On a rubber-tracked vehicle, one roller per side holds up the belt's top run. This part carries the roller's screw from the side wall.

The wall is a 6 mm steel plate with a 24.4 mm hole for locating; all distances run outward from its face. A 36 mm diameter sleeve on the screw must seat at 34 mm. The shoulder screw has a 20 mm shoulder that ends at 20 mm, then 22 mm of M16 thread pointing inward. It is tightened to 100 N m, about 31 kN. A thinner plate lies flat behind the wall, so nothing may stand out there, and there is no access for a nut.

The belt's middle is at 99 mm. A stone caught under the tight belt loads the roller with about 200 N. Expect mud and washing. 240 pieces a year.

With no room for a nut, the post itself has to be the nut. It is turned from S355, which takes both the thread and the weld to the wall.

The body is 36 mm in diameter, matching the sleeve, and 34 mm long. A spigot of 24 × 5 mm locates it in the wall's hole and stays 1 mm short of the plate behind. The outer 15 mm is bored to 20 mm H8, so the screw's shoulder is held sideways there and not by its thread. This seat ends at 19 mm, 1 mm beyond the shoulder's end, so the screw clamps the sleeve before it bottoms. M16 runs through the rest and the spigot, which lets the screw use nearly all its thread.

The roller's load is small: 200 N × 99 mm is 20 N m, about 5 MPa in the body. Clamping governs, with 31 kN on 616 mm² of end face, or 50 MPa. End face and seat are turned in one chucking, so they are square to each other.

The part in build123d (millimetres):

```python
"""Roller post. Its spigot stands in the side wall's hole; the roller's bolt is located in its bore and screws into its foot."""

from build123d import *

PLATE = 6
EDGE = 0.5  # lead-in chamfer
TUB_W = 360
WALL_X = TUB_W / 2
WHEEL_BEARING = (20, 42, 12)
DOUBLER_X = WALL_X + PLATE
HANGER_X = 220
AXLE_THREAD = 16
AXLE_SLEEVE_D = 36
POST_SPIGOT_D = 24
POST_SEAT_L = 15


def turned(outline):
    """An outline of (diameter, z) revolved about Z."""
    with BuildPart() as p:
        with BuildSketch(Plane.XZ):
            with BuildLine():
                Polyline([(d / 2, z) for d, z in outline], close=True)
            make_face()
        revolve(axis=Axis.Z)
    return p.part


def stepped(steps, edge=EDGE):
    """The outline of a shaft from rows of (diameter, from, to), its outside corners chamfered."""
    line, sizes = [], [0, *(d for d, _, _ in steps), 0]
    for (d, z0, z1), before, after in zip(steps, sizes, sizes[2:]):
        line += [(d - 2 * edge, z0), (d, z0 + edge)] if d > before + 2 * edge else [(d, z0)]
        line += [(d, z1 - edge), (d - 2 * edge, z1)] if d > after + 2 * edge else [(d, z1)]
    return line


def bored(steps, edge=EDGE):
    """The outline of a through bore from rows of (diameter, from, to), both mouths chamfered."""
    line = [point for d, z0, z1 in steps for point in ((d, z0), (d, z1))]
    (d0, z0), (d1, z1) = line[0], line[-1]
    return [(d0 + 2 * edge, z0), (d0, z0 + edge), *line[1:-1], (d1, z1 - edge), (d1 + 2 * edge, z1)]


POST_L = HANGER_X - DOUBLER_X
POST_STEPS = [(POST_SPIGOT_D, 1 - PLATE, 0), (AXLE_SLEEVE_D, 0, POST_L)]
POST_BORES = [(AXLE_THREAD, 1 - PLATE, POST_L - POST_SEAT_L), (WHEEL_BEARING[0], POST_L - POST_SEAT_L, POST_L)]
outside = POST_STEPS
inside = POST_BORES

result = turned(stepped(outside) + bored(inside)[::-1])
```
